Where a drone's left outer wing plugs on, this part ends the inner wing and carries a boom with two lift motors. The boom hangs fore and aft in two clamps 203 mm apart. Each has a flat top of 27 x 14 mm, a 3 mm dowel in its middle and M3 threads 10.5 mm to either side. One motor alone can push the front clamp up with 184 N, and pull the rear one down with 126 N. A 28 mm spar passes 26 mm behind the front clamp, its axis 24 mm above the clamp's top; a 10 mm tube passes 27 mm ahead of the rear clamp, 9 mm above its top. Both are swept 18°. These distances run along and square to the wing's chord, which stands 3° nose-up to the boom. From the outer wing a 25 mm tube slides into the spar, and an 8 mm pin continues the 10 mm tube, locked by an M3 screw from above. Power (10 x 22 mm) and signal (7 x 14 mm) sockets also live here: the first faces down, 25 mm ahead of the front clamp, and the second faces outward at 55% of the chord. The inner wing ends 23 mm outboard of the boom's axis. The wing is 361 mm long in chord and 35 mm deep. 100 a year.

Two swept tubes, two clamps and two sockets meet here at different angles. Milled, that means many set-ups; printed in PA12 it is one piece, with every bore at its own angle.

A 3 mm web closes the wing's end. It covers 88% of the chord, 318 mm. Round the clamps it grows into blocks 40 mm wide that enclose the tubes, so lift passes into the spars and not the skins. A pad at each clamp reaches down through the lower skin to the clamp's flat top, with a hole for the dowel.

The screws come from above through 10 mm of nylon. The 126 N pull puts 63 N under each head, on about 16 mm²: 4 MPa. The bores leave 0.08 mm of glue round both tubes, and the pin's bore has 0.3 mm of play, since that wing comes off. Printing doesn't hold a gap as fine as the glue's, so both tubes' bores are reamed or sanded until the tubes slide in. Three slots in the web save weight. The edges between the bores and the blocks' faces set the blocks' size. With the front block 2 mm shorter aft, the rear one 2 mm shorter forward, and both 39 mm wide, some would be too thin to print: nothing would be left behind the spar's bore where it meets the web, 0.5 mm ahead of the 10 mm tube's bore at its inner end, and 0.7 mm beside the front clamp's inner screw well, under the top skin. The blocks leave 1.9, 2.1 and 1.7 mm there. The printed edges still need checking.

The model, in CadQuery:

```python
"""Left boom rib, in the wing's frame: x runs out along the wing, y aft along the chord, and z up, square to it.
The origin is the tip of the leading edge at the aircraft's middle; the rib's outer face lies at x = 462.
WING_APEX and the places of the boom, its clamps and its plug are in the aircraft's frame, in which the boom is level."""

import math
import cadquery as cq

GLUE = 0.08
M3_CLEAR = 3.4
WING_APEX, INCIDENCE, ANHEDRAL, SWEEP = (0, -398, 194), 3, 2.7, 21
ROOT_CHORD, TIP_CHORD, TIP = 440, 200, 1401
THICKNESS, CAMBER = 0.096, 0.015  # section
JOINT = 462
SPAR_AT = 0.35
SPAR_Z = 5
REAR_SPAR_BACK = 150
ROOT_RIB_T = 4
CENTRE_SPAR = (28, 25.1, 48, 428)  # outside, bore, first station, length
REAR_TUBE = (10, 8, 36, 420)
PIN_D = 8
LOCK_AT = 452
BOOM_RIB_W, BOOM_RIB_WEB, WING_PLUG_AT, WING_PLUG = 40, 3, 0.55, (7, 14, 11)
HINGE_AT = 0.75
DOWEL_D = 3
BOOM_X = 438
BOOM_Z = 126
CLAMPS_Y = (-130, 73)
CLAMP_R = 13.5
CLAMP_L = 14
CLAMP_TOP = 14
CLAMP_SCREW_X = 10.5
CLAMP_GRIP = 10
BOOM_PLUG_Y, BOOM_PLUG, BOOM_PLUG_Z = -155, (10, 22), (124, 147, 161)
TO_X = cq.Location((0, 0, 0), (0, 1, 0), 90)


def sin(degrees):
    return math.sin(math.radians(degrees))


def cos(degrees):
    return math.cos(math.radians(degrees))


def tan(degrees):
    return math.tan(math.radians(degrees))


def steps(first, last, count):
    return [first + (last - first) * k / (count - 1) for k in range(count)]


def at(place, x=0, y=0, z=0):
    return place * cq.Location((x, y, z))


def leading(x):
    return x * tan(SWEEP)


def chord(x):
    return ROOT_CHORD + (TIP_CHORD - ROOT_CHORD) * x / TIP


def along(x, share):
    return leading(x) + share * chord(x)


def sweep_at(share):
    return math.degrees(math.atan2(along(TIP, share) - along(0, share), TIP))


def aerofoil(u, side):
    """Height over chord: a four-digit thickness on a reflexed camber line, flat-sided behind the hinge."""
    if u > HINGE_AT:
        return aerofoil(HINGE_AT, side) * (1 - u) / (1 - HINGE_AT)
    half = 5 * THICKNESS * (0.2969 * math.sqrt(u) - 0.126 * u - 0.3516 * u**2 + 0.2843 * u**3 - 0.1036 * u**4)
    return CAMBER * 6.75 * u / HINGE_AT * (1 - u / HINGE_AT) ** 2 + side * half


def wing_points(x, side, offset, last=1.0):
    """The upper (side 1) or lower (-1) line of the section at x, offset outward from the inside of the skin."""
    points = [cq.Vector(x, leading(x) - offset, 0)]
    for angle in steps(0, 90, 25)[1:]:
        u = last * (1 - cos(angle))
        slope = (aerofoil(u, side) - aerofoil(u - 1e-5, side)) / 1e-5
        outward = cq.Vector(0, -slope, 1).normalized() * (side * offset)
        points.append(cq.Vector(x, along(x, u), chord(x) * aerofoil(u, side)) + outward)
    return points


def curve(points):
    return cq.Edge.makeSpline(points, parameters=list(range(len(points))))


def wing_body(first, last, offset):
    """The full wing between two stations, short of its trailing edge."""
    wires = []
    for x in (first, last):
        upper, lower = (wing_points(x, side, offset, 0.93) for side in (1, -1))
        wires.append(cq.Wire.assembleEdges([curve(upper), cq.Edge.makeLine(upper[-1], lower[-1]), curve(lower)]))
    return cq.Solid.makeLoft(wires, True)


def square_to_spar(x, y, z):
    """z runs out along the spar."""
    return cq.Location(cq.Plane(origin=(x, y, z), xDir=(0, 0, 1), normal=(cos(SPAR_SWEEP), sin(SPAR_SWEEP), 0)))


def on_spar(x, back=0, z=SPAR_Z):
    return square_to_spar(x, along(x, SPAR_AT) + back, z)


def on_rear_spar(x):
    return on_spar(x, REAR_SPAR_BACK, 0)


SPAR_SWEEP = sweep_at(SPAR_AT)
APEX = cq.Location(WING_APEX) * cq.Location((0, 0, 0), (1, 0, 0), -INCIDENCE)
WING = APEX * cq.Location((0, 0, 0), (0, 1, 0), ANHEDRAL)
BOOM_IN_WING = WING.inverse * cq.Location((BOOM_X, 0, BOOM_Z))


def boom_spot(x, y, z):
    """A point given from the boom's axis, in the wing's plan."""
    return at(BOOM_IN_WING, x, y, z).toTuple()[0][:2]


def mid_line(x, u):
    return along(x, u), chord(x) * (aerofoil(u, 1) + aerofoil(u, -1)) / 2


LOCK_SEAT = at(on_rear_spar(LOCK_AT) * TO_X, z=6.2)
WING_PLUG_Y, WING_PLUG_Z = mid_line(JOINT + ROOT_RIB_T / 2, WING_PLUG_AT)
WING_PLUG_PLACE = square_to_spar(JOINT, WING_PLUG_Y - ROOT_RIB_T / 2 * tan(SPAR_SWEEP), WING_PLUG_Z)


def workplane(place):
    return cq.Workplane(cq.Plane(place))


def make_left_boom_rib():
    """Ends the centre wing, ties both spars to the boom's clamps, and holds the sockets."""
    x = JOINT - BOOM_RIB_W / 2
    front, rear = (boom_spot(0, y, CLAMP_TOP)[1] for y in CLAMPS_Y)
    plug_top = BOOM_PLUG_Z[2] - BOOM_Z
    rib = (
        cq.Workplane("XY", origin=(0, 0, -30))
        .moveTo(JOINT - BOOM_RIB_WEB / 2, along(JOINT, 0.47))
        .rect(BOOM_RIB_WEB, 0.88 * chord(JOINT))
        .extrude(60)
        .moveTo(x, front + 20)
        .rect(BOOM_RIB_W, 58)
        .extrude(60)
        .moveTo(x, rear - 15)
        .rect(BOOM_RIB_W, 50)
        .extrude(60)
    )
    boom_socket = workplane(at(BOOM_IN_WING, 0, BOOM_PLUG_Y + 3, plug_top)).rect(BOOM_PLUG[0] + 6, BOOM_PLUG[1] + 12).extrude(-30)
    wing_socket = (
        cq.Workplane("YZ", origin=(JOINT, WING_PLUG_Y - 2, WING_PLUG_Z))
        .rect(WING_PLUG[1] + 8, WING_PLUG[0] + 4)
        .extrude(-(WING_PLUG[2] - 2))
    )
    body = cq.Workplane(obj=wing_body(JOINT - 60, JOINT + 20, -GLUE))
    rib = rib.union(boom_socket).union(wing_socket).intersect(body)

    for y in CLAMPS_Y:
        place = at(BOOM_IN_WING, 0, y, CLAMP_TOP)
        screws = [(CLAMP_SCREW_X, 0), (-CLAMP_SCREW_X, 0)]
        grip = at(place, z=CLAMP_GRIP)
        rib = (
            rib.union(workplane(place).rect(2 * CLAMP_R, CLAMP_L).extrude(CLAMP_GRIP))
            .cut(workplane(place).circle(DOWEL_D / 2 + 0.15).extrude(CLAMP_GRIP - 3))
            .cut(cq.Workplane(obj=cq.Solid.makeCone(DOWEL_D / 2 + 1, DOWEL_D / 2, 1).moved(place)))
            .cut(workplane(grip).pushPoints(screws).circle(3.2).extrude(40))
            .cut(workplane(grip).pushPoints(screws).circle(M3_CLEAR / 2).extrude(-20))
        )

    rear_end = at(on_rear_spar(REAR_TUBE[2]), z=REAR_TUBE[3] + 0.5)
    rib = (
        rib.cut(workplane(at(BOOM_IN_WING, 0, BOOM_PLUG_Y, plug_top)).box(BOOM_PLUG[0] + 0.2, BOOM_PLUG[1] + 0.2, 60))
        .cut(workplane(on_spar(x)).circle(CENTRE_SPAR[0] / 2 + GLUE).extrude(40, both=True))
        .cut(workplane(rear_end).circle(REAR_TUBE[0] / 2 + GLUE).extrude(-30))
        .cut(workplane(rear_end).circle(PIN_D / 2 + 0.15).extrude(50))
        .cut(workplane(LOCK_SEAT).circle(3.2).extrude(10))
        .cut(workplane(LOCK_SEAT).circle(M3_CLEAR / 2).extrude(-11.5))
        .cut(workplane(WING_PLUG_PLACE).box(WING_PLUG[0] + 2 * GLUE, WING_PLUG[1] + 2 * GLUE, 30))
    )
    windows = (
        cq.Workplane("YZ", origin=(JOINT, 0, 0))
        .pushPoints([mid_line(JOINT, 0.13), mid_line(JOINT, 0.47), mid_line(JOINT, 0.63)])
        .slot2D(32, 14)
        .extrude(-BOOM_RIB_WEB)
    )
    return rib.cut(windows)


result = make_left_boom_rib()
```
